The fixed base of a treat dispenser hangs inside a robot's dome. Datum: its axis and underside, x forward, z up.

From above it receives a removable ring-shaped tray, 96.4 to 96.8 across outside and 45.6 inside, whose spout (1.2 walls) drops through the floor ahead of the axis. The treat passage is one fourteenth of a turn wide, from radius 25.5 to 45.5. The dome's posts meet it at z 2, radius 54.5, at 50, 145, 215 and 310°, with 2.9 screws from below. A deck with a 97.4 opening for the tray meets it at z 16.5. A rotor with fourteen pockets turns in the tray on the stepper's shaft: its hub, 8.2 across at the end, reaches down to z −0.5, and its ring of flags, radius 13.2 to 14.8, down to z 5.

Below hang:
- a stepper, ear face at z −4.5, boss 9 across on the axis, 2.9 screws at (−8, ±17.5);
- a slotted sensor, 13 × 6, at x 14, flange at z −4.5, 2.2 screws at y ±9, reaching up through the floor;
- a chute, 2.2 screws at (49, ±24), against the underside;
- a cable clip, 2.9 screw, radius 54.5 at 240°.

Torque is 0.034 N m. Crumbs and damp hands reach it. 30,000 yearly.

Loads are tiny, but food crumbs and damp reach the part, so it is polypropylene in a food grade, injection moulded. That puts all the mounts in one piece and fixes the motor, sensor and drop hole to each other.

The floor is 2 mm thick and fits between the dome's posts and the screw heads. A round wall, 97 mm inside, gives the tray 0.3 mm of play a side and rises 16.5 mm to the deck. The drop hole is larger than the treat passage by the spout's 1.2 mm wall and the same play, so the spout sets the tray's angle.

Short posts below the floor bring the stepper and sensor to z −4.5. The stepper's two posts also continue 5 mm above the underside, because the 9.5 mm screws reach deeper than post and floor together. The posts for chute and clip stand above the floor for the same reason.

The part in build123d (millimetres):

```python
"""Treat box."""

import math
from build123d import *

WALL = 2.5
INNER_WALL = 2
RIB_DRAFT = 0.75
PIN_DRAFT = 0.6
LARGE, SMALL = 2.9, 2.2  # thread-forming screws
PILOT = {LARGE: 2.3, SMALL: 1.7}
PASSAGE = {LARGE: 3.2, SMALL: 2.5}
BOSS = {LARGE: 6, SMALL: 4.6}
DECK_Z = 111
CLIP_LUG = 240
BOX_Z = 92
BOX_R = 48.5
BOX_H = DECK_Z - WALL - BOX_Z
BOX_LUGS, BOX_LUG_R = (50, 145, 215, 310), 54.5
POCKETS = 14
POCKET_R = (26, 45)
VANE = 1.2
TRAY_PLAY = 0.3
FLAG_R = 14
FLAG_Z = 5
MOUNT_H, STEPPER_BOSS = 4.5, 9  # posts of the stepper and the pocket sensor; the stepper's pilot
STEPPER_OFFSET = 8
STEPPER_EARS = 35
SENSOR = (13, 6)
SENSOR_EARS = 18
CHUTE_SCREWS = [(49, -24), (49, 24)]
CHUTE_POST = 8.5


def sin(angle):
    return math.sin(math.radians(angle))


def cos(angle):
    return math.cos(math.radians(angle))


def tan(angle):
    return math.tan(math.radians(angle))


def polar(r, angle):
    return r * cos(angle), r * sin(angle)


CLIP_SCREW = polar(BOX_LUG_R, CLIP_LUG)
BOX_SCREWS = [polar(BOX_LUG_R, angle) for angle in BOX_LUGS]
STEPPER_SCREWS = [(-STEPPER_OFFSET, side * STEPPER_EARS / 2) for side in (-1, 1)]
SENSOR_SCREWS = [(FLAG_R, side * SENSOR_EARS / 2) for side in (-1, 1)]


def posts(places, root, tip, d, draft=RIB_DRAFT):
    """Round bosses, d across at the tip and thicker toward the root."""
    return [Solid.make_cone(d / 2 + abs(tip - root) * tan(draft), d / 2, abs(tip - root), Plane((x, y, root), (1, 0, 0), (0, 0, tip - root))) for x, y in places]


def holes(places, mouth, end, d, lead=0.3):
    """Cored holes with a lead-in at the mouth."""
    way = math.copysign(1, end - mouth)
    outline = [(0, mouth), (d / 2 + lead, mouth), (d / 2, mouth + way * lead), (d / 2, end), (0, end)] if lead else [(0, mouth), (d / 2, mouth), (d / 2, end), (0, end)]
    hole = Solid.revolve(Face(Wire.make_polygon([(r, 0, z) for r, z in outline])), 360, Axis.Z)
    return [hole.moved(Pos(x, y)) for x, y in places]


def pilots(places, mouth, end, screw):
    """Deep holes for thread-forming screws, from drafted pins."""
    r, way, depth = 0.4 * screw, math.copysign(1, end - mouth), min(abs(end - mouth), 7 * screw)
    hole = turned([(0, mouth), (r + 0.3, mouth), (r, mouth + way * 0.3), (r - depth * tan(PIN_DRAFT), mouth + way * depth), (0, mouth + way * depth)])
    return [hole.moved(Pos(x, y)) for x, y in places]


def turned(outline):
    """A solid of revolution about Z from (radius, height) corners."""
    return Solid.revolve(Face(Wire.make_polygon([(r, 0, z) for r, z in outline])), 360, Axis.Z)


def sector(outline, angle):
    """Part of a solid of revolution about Z, centred on X."""
    return Solid.revolve(Face(Wire.make_polygon([(r, 0, z) for r, z in outline])), angle, Axis.Z).rotate(Axis.Z, -angle / 2)


def drop_hole(grown, z0, z1):
    """One pocket's pitch wide, grown by a wall."""
    inner, outer, half = POCKET_R[0] - 0.5 - grown, POCKET_R[1] + 0.5 + grown, 180 / POCKETS
    wedge = sector([(0, z0), (2 * outer, z0), (2 * outer, z1), (0, z1)], 2 * half).moved(Pos(-grown / sin(half), 0))
    return wedge & sector([(inner, z0 - 1), (outer, z0 - 1), (outer, z1 + 1), (inner, z1 + 1)], 90)


floor, r = INNER_WALL, BOX_R + INNER_WALL - 0.3
with BuildPart() as box:
    with BuildSketch():
        Circle(r + 0.3)
        for (x, y), width in [(at, 9) for at in (*BOX_SCREWS, CLIP_SCREW)] + [(at, 8) for at in CHUTE_SCREWS]:
            SlotCenterPoint((0.9 * x, 0.9 * y), (x, y), width)
    extrude(amount=floor)
    add(turned([(BOX_R, floor), (r + 0.3, floor), (r + 0.1, BOX_H), (BOX_R + 0.2, BOX_H)]))
    add(posts([(0, 0)], 1, 0.2 - MOUNT_H, STEPPER_BOSS + 3.2) + posts(STEPPER_SCREWS, 1, FLAG_Z, BOSS[LARGE] + 0.5))
    add(posts(STEPPER_SCREWS, 1, -MOUNT_H, BOSS[LARGE] + 1) + posts(SENSOR_SCREWS, 1, -MOUNT_H, BOSS[SMALL]) + posts(CHUTE_SCREWS, 1, CHUTE_POST, BOSS[SMALL]))
    add(posts([CLIP_SCREW], 1, CHUTE_POST, BOSS[LARGE]))
    add(drop_hole(VANE + TRAY_PLAY, -1, floor + 0.5), mode=Mode.SUBTRACT)
    with BuildSketch():
        with Locations((FLAG_R, 0)):
            RectangleRounded(SENSOR[0] + 0.6, SENSOR[1] + 0.6, 0.5)
    extrude(amount=floor, mode=Mode.SUBTRACT)
    add(posts([(0, 0)], -MOUNT_H, floor / 2, STEPPER_BOSS + 0.1) + holes([(0, 0)], 0.2 - MOUNT_H, floor, STEPPER_BOSS + 0.1, 0.4), mode=Mode.SUBTRACT)
    add(holes(BOX_SCREWS, 0, floor, PASSAGE[LARGE]) + pilots(STEPPER_SCREWS, -MOUNT_H, FLAG_Z, LARGE), mode=Mode.SUBTRACT)
    add(holes(SENSOR_SCREWS, -MOUNT_H, 0.8, PILOT[SMALL]) + pilots(CHUTE_SCREWS, 0, CHUTE_POST, SMALL) + pilots([CLIP_SCREW], 0, CHUTE_POST, LARGE), mode=Mode.SUBTRACT)

result = box.part
```
